- A toy quadcopter holds its height by a barometer on its circuit board. Rotor wash inside the body must not gust over the sensor, yet slow changes of air pressure must reach it.
- The sensor stands within a circle of 4 mm on the board's upper side. Nothing may lie on its port.
- A flat plastic deck lies 2 mm above the board.
- Measured from the sensor's axis, a screw opening in the deck begins at 5.15 mm on one side, and a larger opening at 5.7 mm on the other.
- The board must come out for repair without tearing anything or leaving glue on it.
- Indoor use, 100,000 a year.

A wall that breathes does both jobs: open-cell foam slows a gust but lets the pressure settle through it. The part is a plain ring round the sensor, with the deck as its roof.

The bore is 4 mm, so the port stays free. The outside is 10 mm, which gives a 3 mm wall and still ends 0.15 mm short of the screw opening. At 3 mm thick in a 2 mm gap, the ring is squeezed by a third and seals against the board without glue. The adhesive is on the deck side only, so the board lifts away clean.

Both circles are cut at one stroke of a steel-rule die, from strip with adhesive on one face.

The part in CadQuery (millimetres):

```python
"""Barometer foam. An open-cell ring round the sensor, stuck under the deck, which roofs it. Air passes through its wall, and no adhesive touches the board."""

import cadquery as cq

FOAM_D = 10
FOAM_BORE = 4
FOAM_T = 3

result = (
    cq.Workplane("XY")
    .circle(FOAM_D / 2)
    .circle(FOAM_BORE / 2)
    .extrude(FOAM_T)
)
```
